In a small robot joint, the thin floor of a strain wave gear's flexible cup is fixed to the output shaft. A ring inside the cup must spread the screws' pressure and support a rubber seal. Heights are in mm from the inside of the cup's floor. The floor is 2 thick and has twelve holes of 2.4 on a circle of 20; its flat boss is 25 across. The shaft's flange behind it has M2 threads 4 deep. A tube of 12.7 passes through the middle. On it sits the seal, whose foot needs a seat at 8.5, and whose lip runs on a spinning hub at 13. The joint passes up to 16.5 N m, all by friction under the screws. 9,000 a year.

Friction alone carries the torque. With 16.5 N m on a radius of 10 mm, each of the twelve screws must press with 16.5 / (12 × 0.010 × 0.15) = 917 N. That is 443 MPa in an M2 screw, so they must be of high strength. Their heads, 3.8 across over holes of 2.4, press with 917 / 6.8 = 134 MPa. That would not dent the cup's steel, but a bare floor only 2 thick would be pressed hard under each head and less between them. A C45 disc 2 mm thick takes that pressure and spreads it over the whole boss, 25 across. With the 2 mm floor it makes a grip of 4, so M2 × 8 screws fill the shaft's threads.

The seal's seat is a collar on the same piece, which saves a loose spacer. It rises to 8.5 with a wall of only 1.2: at 15.7 across it just clears the screw heads, by 0.25 mm. The bore of 13.3 leaves 0.3 a side round the tube. The ring is turned in one piece and drilled.

The part in OpenSCAD (millimetres):

```openscad
// Small cup ring. The inside of the cup's floor, on which it lies, is at z = -12.

$fn = 96;

clear = 2.4;  // hole for an M2 bolt

hub_z = 1;
cup_z = -14;
cup_floor = 2;
cup_boss = 12.5;
cup_circle = 10;
flange_t = 4;
bolt_length = 8;
tube = 12.7 / 2;

bolts = 12;
v_ring_h = 4.5;

floor_z = cup_z + cup_floor;
cup_ring_top = cup_z + bolt_length - flange_t;
sleeve_top = hub_z - v_ring_h;

edge = 0.5;
bore_edge = 0.3;
eps = 0.01;


module cup_ring_profile() {
    polygon([
        [tube + 0.3, floor_z],
        [cup_boss - edge, floor_z],
        [cup_boss, floor_z + edge],
        [cup_boss, cup_ring_top],
        [tube + 1.5, cup_ring_top],
        [tube + 1.5, sleeve_top],
        [tube + 0.3 + bore_edge, sleeve_top],
        [tube + 0.3, sleeve_top - bore_edge]
    ]);
}


module cup_ring_holes() {
    for (k = [0 : bolts - 1])
        rotate([0, 0, 360 * k / bolts])
            translate([cup_circle, 0, floor_z - eps])
                cylinder(d = clear, h = cup_ring_top - floor_z + 2 * eps);
}


difference() {
    rotate_extrude() cup_ring_profile();
    cup_ring_holes();
}
```
